In a rope starter, two pawls on the reel must swing out when the reel is pulled and back in when it rewinds. This plate lags behind the reel and guides them. Heights are from the fixed post's top.

- Post: dry steel tip, 10 mm diameter. A 14 × 1.2 mm washer and a 12 mm screw head are clamped on it at 0.
- Drag on the post: 20 to 120 Nmm, either way, from -20 to 80 °C. A clip of 1.3 mm wire, 14 mm inside as it sits but bent tighter, supplies a squeeze of 27 N.
- Reel: pulled clockwise, seen from the screw; 57 mm hub with its top at 0.2 mm; 22 mm well, 6.2 mm deep.
- Pawls: opposite pegs, 3.6 mm wide, rising to 1.9 mm, each 11.9 mm ahead of a pivot that is 19 mm from the axis. They sit 18.2 mm from the axis when in and 24.1 mm when out, within 60° of reel travel.
- Shaking must not throw the pawls out, but the engine's cup must be able to push them in.
- Stay inside the cup's 61 mm bore.

Make 200,000 a year.

An even drag, hot and cold, is the hard part. A closed plastic ring would grip or slip as it shrinks and grows. So the plate is slit from the rim through the bore to a 3 mm keyhole on the far side, and the clip, in a groove of the neck, closes the two halves on the post. The bore is 10 mm across the slit but 10.6 mm along it, so a shrunken plate cannot wedge at the slit's edges.

Acetal slides on dry steel and springs well. The mould needs two slides, for the neck and its groove.

Each track runs 30° along the circle, where shaking cannot move the peg outwards, then climbs at 38° or more, steep enough for the cup to push the pawl back. The pawls are out after 54°. The tracks are 2.1 mm deep in a 2 mm disc, so two raised pads cover them. A 14.6 mm hollow takes washer and screw head, and leaves the plate 0.5 mm of end play above the hub.

CAD program (FreeCAD, mm):

```python
"""Friction plate. The post's top is at z = 35, and z runs up towards the screw."""

import math

import FreeCAD as App
import Part
from FreeCAD import Vector

TIP_D = 10
POST_TOP = 35
DRAFT = 1
ROOT_FILLET = 0.7
PAWL_R = 19
PAWL_ANGLE = -12
PAWL_PEG_AT = (-4.5, -11)
PLATE_ANGLE = 47
PLATE_D, PLATE_T, PLATE_Z = 55, 2, 35.3
PAD_R, PAD_H, PAD_SLOPE, PAD_CORNER = 23, 1.5, 30, 1.5
PAD_OUTLINE = [(18, -14.5), (13, -10.5), (16.5, -6), (16.5, -1.2), (-15.5, -1.2), (-15.5, -5.5), (-30, -5.5), (-25, -23), (-10, -20.5)]
PANEL_AT, PANEL_L, PANEL_W, PANEL_DEPTH = (-0.5, 12.5), 23, 7, 0.4
SLIT_W, KEY_SLIT_W, KEYHOLE_R, KEYHOLE_D = 1, 1.5, 19.5, 3
DIMPLE_R, DIMPLE_D = 24.5, 3.5
HEAD_ROOM_D = 14.6
CUP_D, NECK_D, NECK_Z, END_PLAY = 18.4, 14.7, 29.4, 0.4
CLIP_SEAT_D, CLIP_Z = 14, 31.2
RELIEF_W, RELIEF_DEPTH = 9, 0.3
TRACK_W, TRACK_DEPTH, TRACK_START, TRACK_DWELL, TRACK_SLOPE, RAMP_L = 4.2, 2.1, 0.8, 30, 38, 8.7
CUP_FLOOR = POST_TOP - END_PLAY
CLIP_WIRE = 1.3
CLIP_R = (CLIP_SEAT_D + CLIP_WIRE) / 2

ORIGIN = Vector(0, 0, 0)
Z_AXIS = Vector(0, 0, 1)


def turned(point, angle):
    a = math.radians(angle)
    return Vector(
        point.x * math.cos(a) - point.y * math.sin(a),
        point.x * math.sin(a) + point.y * math.cos(a),
        0,
    )


def unit(vector):
    return vector * (1 / vector.Length)


def arc(start, middle, end):
    return Part.Arc(start, middle, end).toShape()


def line(start, end):
    return Part.LineSegment(start, end).toShape()


def slot(length, width, height):
    """A round-ended bar along x, centred on the origin, with its underside at z = 0."""
    x, r = (length - width) / 2, width / 2
    wire = Part.Wire([
        line(Vector(-x, -r, 0), Vector(x, -r, 0)),
        arc(Vector(x, -r, 0), Vector(x + r, 0, 0), Vector(x, r, 0)),
        line(Vector(x, r, 0), Vector(-x, r, 0)),
        arc(Vector(-x, r, 0), Vector(-x - r, 0, 0), Vector(-x, -r, 0)),
    ])
    return Part.Face(wire).extrude(Vector(0, 0, height))


PAWL_PIVOT = Vector(PAWL_R, 0, 0)
PEG_IN = PAWL_PIVOT + Vector(*PAWL_PEG_AT, 0)


def tracks():
    """The two tracks in which the pawls' pegs run. They go on past the pawls' stops, so the pegs never carry the drive."""
    start = turned(PEG_IN, -TRACK_START)
    middle = turned(PEG_IN, -(TRACK_START + TRACK_DWELL) / 2)
    knee = turned(PEG_IN, -TRACK_DWELL)
    ramp = turned(unit(knee) * RAMP_L, TRACK_SLOPE - 90)
    ramp_middle = knee + ramp * 0.5
    outer = 1 + TRACK_W / 2 / PEG_IN.Length
    inner = 1 - TRACK_W / 2 / PEG_IN.Length

    dwell = Part.Face(Part.Wire([
        arc(start * outer, middle * outer, knee * outer),
        arc(knee * outer, knee + turned(unit(knee) * (TRACK_W / 2), -90), knee * inner),
        arc(knee * inner, middle * inner, start * inner),
        arc(start * inner, start + turned(unit(start) * (TRACK_W / 2), 90), start * outer),
    ])).extrude(Vector(0, 0, TRACK_DEPTH))
    slope = (
        slot(RAMP_L + TRACK_W, TRACK_W, TRACK_DEPTH)
        .rotated(ORIGIN, Z_AXIS, math.degrees(math.atan2(ramp.y, ramp.x)))
        .translated(ramp_middle)
    )
    track = dwell.fuse(slope).removeSplitter()
    corner = knee * (1 + TRACK_W / knee.Length) + Vector(0, 0, TRACK_DEPTH / 2)
    upright = [e for e in track.Edges if e.BoundBox.ZLength > TRACK_DEPTH / 2]
    nearest = min(upright, key=lambda e: (e.CenterOfMass - corner).Length)
    track = (
        track.makeFillet(TRACK_W, [nearest])
        .rotated(ORIGIN, Z_AXIS, PAWL_ANGLE - PLATE_ANGLE)
        .translated(Vector(0, 0, PLATE_Z))
    )
    return track.fuse(track.rotated(ORIGIN, Z_AXIS, 180))


def pad_section(inset, z):
    """The pad's outline at height z, with its corners rounded and its sides moved in by the inset."""
    points = [Vector(x, y, 0) for x, y in PAD_OUTLINE]
    last = len(points) - 1
    chord = points[0] - points[last]
    chord_normal = turned(unit(chord), 90)
    centre = (points[0] + points[last]) * 0.5 + chord_normal * math.sqrt(PAD_R**2 - (chord.Length / 2) ** 2)

    corners = []
    for i, p in enumerate(points):
        # Inward normals of the sides before and after the corner
        before = unit(centre - p) if i == 0 else turned(unit(p - points[i - 1]), 90)
        after = unit(centre - p) if i == last else turned(unit(points[i + 1] - p), 90)
        # The radius is negative at a hollow corner
        r = math.copysign(PAD_CORNER, before.cross(after).z)
        if i in (0, last):
            normal = after if i == 0 else before
            along = turned(normal, 90)
            offset = p + normal * r - centre
            b = offset.dot(along)
            root = math.sqrt(b**2 - offset.dot(offset) + (PAD_R - r) ** 2)
            pivot = centre + offset + along * (math.copysign(root, b) - b)
            if i == 0:
                before = unit(centre - pivot)
            else:
                after = unit(centre - pivot)
        else:
            pivot = p + (before + after) * (r / (1 + before.dot(after)))
        corners.append([pivot - n * (r - inset) for n in (before, unit(before + after), after)])

    edges = []
    for i, corner in enumerate(corners):
        edges.append(arc(*corner))
        if i < last:
            edges.append(line(corner[2], corners[i + 1][0]))
    edges.append(arc(corners[last][2], centre - chord_normal * (PAD_R - inset), corners[0][0]))
    return Part.Wire(edges).translated(Vector(0, 0, z))


def panel_section(inset, z):
    x, y = PANEL_L / 2 - inset, PANEL_W / 2 - inset
    corners = [(-x, -y), (x, -y), (x, y), (-x, y), (-x, -y)]
    return Part.makePolygon([Vector(PANEL_AT[0] + a, PANEL_AT[1] + b, z) for a, b in corners])


cup_z, face, top = CUP_FLOOR - PLATE_T, PLATE_Z + PLATE_T, PLATE_Z + PLATE_T + PAD_H

# Neck with the clip's groove, cup and disc; the bore is drawn as the clip closes it on the post
profile = [
    (TIP_D / 2, NECK_Z), (NECK_D / 2, NECK_Z), (NECK_D / 2, cup_z), (CUP_D / 2, cup_z),
    (CUP_D / 2, PLATE_Z), (PLATE_D / 2, PLATE_Z), (PLATE_D / 2, face), (TIP_D / 2, face),
]
wire = Part.makePolygon([Vector(x, 0, z) for x, z in profile + profile[:1]])
plate = Part.Face(wire).revolve(ORIGIN, Z_AXIS, 360)
roots = [
    e for e in plate.Edges
    if isinstance(e.Curve, Part.Circle) and e.Curve.Radius < PAD_R and e.Curve.Center.z < face - PLATE_T / 2
]
plate = plate.makeFillet(ROOT_FILLET, roots)
groove = Part.makeTorus(CLIP_R, CLIP_WIRE / 2, Vector(0, 0, CLIP_Z))
plate = plate.cut(groove)

# Two pads cover the tracks
pad = Part.makeLoft(
    [pad_section(0, face), pad_section(PAD_H * math.tan(math.radians(PAD_SLOPE)), top)],
    True,
    True,
)
plate = (
    plate.fuse(pad)
    .fuse(pad.rotated(ORIGIN, Z_AXIS, 180))
    .common(Part.makeCylinder(PLATE_D / 2, top))
    .cut(tracks())
)

# Panel, dimple, and the room for the washer and the screw's head
panel = Part.makeLoft([panel_section(PANEL_DEPTH, top - PANEL_DEPTH), panel_section(0, top)], True, True)
dimple = Part.makeCone(
    DIMPLE_D / 2 - PANEL_DEPTH, DIMPLE_D / 2, PANEL_DEPTH, Vector(-DIMPLE_R, 0, face - PANEL_DEPTH)
)
head_room_h = top - CUP_FLOOR
head_room = Part.makeCone(
    HEAD_ROOM_D / 2,
    HEAD_ROOM_D / 2 + head_room_h * math.tan(math.radians(DRAFT)),
    head_room_h,
    Vector(0, 0, CUP_FLOOR),
)
plate = plate.cut(panel).cut(dimple).cut(head_room)

# The slit lets the two halves spring about the keyhole. The bore is relieved beside it, so that the post can't wedge there
slit_h = top - NECK_Z
slit = slot(TIP_D + 2 * RELIEF_DEPTH, RELIEF_W, slit_h).translated(Vector(0, 0, NECK_Z)).multiFuse([
    Part.makeBox(PLATE_D, SLIT_W, slit_h, Vector(0, -SLIT_W / 2, NECK_Z)),
    Part.makeBox(KEYHOLE_R, KEY_SLIT_W, slit_h, Vector(-KEYHOLE_R, -KEY_SLIT_W / 2, NECK_Z)),
    Part.makeCylinder(KEYHOLE_D / 2, slit_h, Vector(-KEYHOLE_R, 0, NECK_Z)),
])
result = plate.cut(slit).removeSplitter()
Part.show(result)
```
